An open water tank in a chiller has a floor and four sides. This piece forms the two adjoining sides that carry the pipework.

- Datum: the tank's outer lower corner between these sides. Side A runs 324 mm along y, side B 370 mm along x; the rim is at z = 510.
- It stands on a floor of 1.2 mm stainless sheet. The opposite walls, of that same sheet, close it at both ends.
- Pipes through side A (y, z): 33.7 mm at (255, 73) and (175, 466); 21.3 at (228, 455); 12 at (287, 475). An M10 float switch sits at (65, 449).
- Pipes through side B (x, z): 33.7 at (195, 453); 21.3 at (268, 27); 13.5 at (325, 258) and (325, 488).
- Water at 10 to 25 °C, up to 5 kPa at the foot.
- 600 a year.

Standing water and many welds call for stainless 304. At 1.2 mm it matches the sheets that it is welded to, so the seams melt evenly.

Both sides come from one blank with a single upright bend of 1.2 mm inside radius. That corner then needs no weld and can't leak. The wall is 508.8 mm high, since it stands on top of the floor sheet. Side A stops at 322.8 mm, against the inner face of the opposite wall. Side B runs the full 370 mm and covers the edge of its neighbour.

All nine openings are laser-cut in the flat, where their places are most exact. Each is 0.2 mm wider than its pipe or thread: enough to slip it in, and narrow enough to weld. No press tool is needed for 600 a year.

CAD program (build123d, mm):

```python
"""Near tank wall."""

from build123d import *

EX, EY, EZ = Vector(1, 0, 0), Vector(0, 1, 0), Vector(0, 0, 1)
UP = (Align.CENTER, Align.CENTER, Align.MIN)
CUT = Mode.SUBTRACT
G1 = 33.249
G12 = 20.955
G14 = 13.157
PORT_X = -176
PIPE_D, PIPE_BORE, SMALL_D, SMALL_BORE = 33.7, 27.3, 21.3, 14.9  # 1 inch and 1/2 inch pipe, ISO 1127
PIPE = {G1: (PIPE_D, PIPE_BORE), G12: (SMALL_D, SMALL_BORE), G14: (13.5, 8.9)}
WELD_PLAY = 0.2  # of a pipe in the hole that it is welded into
FILL_X = 68
FILL_Z = 573
LEVEL_X = 198
LEVEL_Z = (378, 608)
GATE_Z = 147
TANK_X = (-127, 243)
TANK_Y, TANK_Z, TANK_T, FOAM_T = (-420, -96), (120, 630), 1.2, 8
TANK = Vector(TANK_X[0], TANK_Y[0], TANK_Z[0])  # the origin of its pieces
TANK_W, TANK_L, TANK_H = (b - a for a, b in (TANK_X, TANK_Y, TANK_Z))
SUCTION_Y, RETURN_AT, OVERFLOW_AT, BYPASS_AT, FLOAT_AT = -165, (-245, 586), (-192, 575), (-133, 595), (-355, 569)  # y and z on the pump's side
TANK_DRAIN_X = 141
PROBE_X = -105
PROBE_BOSS = 20
STUB_D = 12
PUMP = Vector(PORT_X, 250, 193)  # on its axis, between motor and casing
EVAPORATOR_EXIT_Z = 595
FEED_X = 150
VAPOUR_X = 92
HEADER_SLOT = 30


def at(point, z=EZ, x=None):
    """A place with its z axis along z and, where it matters, its x axis along x."""
    return Plane(point, x_dir=x, z_dir=z).location


def drill(points, way, d, depth):
    with Locations(*[at(point, way) for point in points]):
        Cylinder(d / 2, depth, align=UP, mode=CUT)


def folded(plane, corners, t, radii={}):
    """The section of a folded sheet: the metal lies left of the corners, and bends have an inside radius of t unless radii says otherwise."""
    face = [Vector(*corner) for corner in corners]
    ways = [(b - a).normalized() for a, b in zip(face, face[1:])]
    lefts = [EZ.cross(way) for way in (ways[0], *ways, ways[-1])]
    back = [p + (a + b) * (t / (1 + a.dot(b))) for p, a, b in zip(face, lefts, lefts[1:])]
    with BuildSketch(plane) as section:
        Polygon(*face, *reversed(back), align=None)
        for k in range(1, len(face) - 1):
            inside, outside = (back[k], face[k]) if ways[k - 1].cross(ways[k]).Z > 0 else (face[k], back[k])
            fillet(section.vertices().sort_by_distance(inside)[0], radii.get(k, t))
            fillet(section.vertices().sort_by_distance(outside)[0], radii.get(k, t) + t)
    return section.sketch


def tank_holes(play, slot):
    """Every opening through the walls and their foam."""
    through, side, end = FOAM_T + TANK_T, TANK_X[0] - FOAM_T, TANK_Y[0] - FOAM_T
    for (y, z), d in (((SUCTION_Y, PUMP.Z), PIPE_D), (RETURN_AT, PIPE_D), (OVERFLOW_AT, SMALL_D), (BYPASS_AT, STUB_D), (FLOAT_AT, 10)):
        drill([Vector(side, y, z) - TANK], EX, round(d + play, 1), through)
    for x, z, d in ((FILL_X, FILL_Z, PIPE_D), (TANK_DRAIN_X, GATE_Z, SMALL_D), *[(LEVEL_X, z, PIPE[G14][0]) for z in LEVEL_Z]):
        drill([Vector(x, end, z) - TANK], EY, round(d + play, 1), through)
    with BuildSketch(Plane.XZ.offset(-TANK_L - FOAM_T)) as back:
        with Locations((PROBE_X - TANK.X, PUMP.Z - TANK.Z)):
            Circle((PROBE_BOSS + play) / 2)
        with Locations(*[(x - TANK.X, TANK_H) for x in (FEED_X, VAPOUR_X)]):  # the evaporator drops into these
            SlotCenterToCenter(2 * (TANK_Z[1] - EVAPORATOR_EXIT_Z), slot, rotation=90)
    extrude(back.sketch, through, -EY, mode=CUT)


near = True

corners = [(0, TANK_L - TANK_T), (0, 0), (TANK_W, 0)] if near else [(TANK_W, TANK_T), (TANK_W, TANK_L), (0, TANK_L)]
with BuildPart() as wall:
    extrude(folded(Plane.XY.offset(TANK_T), corners, TANK_T), TANK_H - TANK_T, EZ)
    tank_holes(WELD_PLAY, HEADER_SLOT)

result = wall.part
```
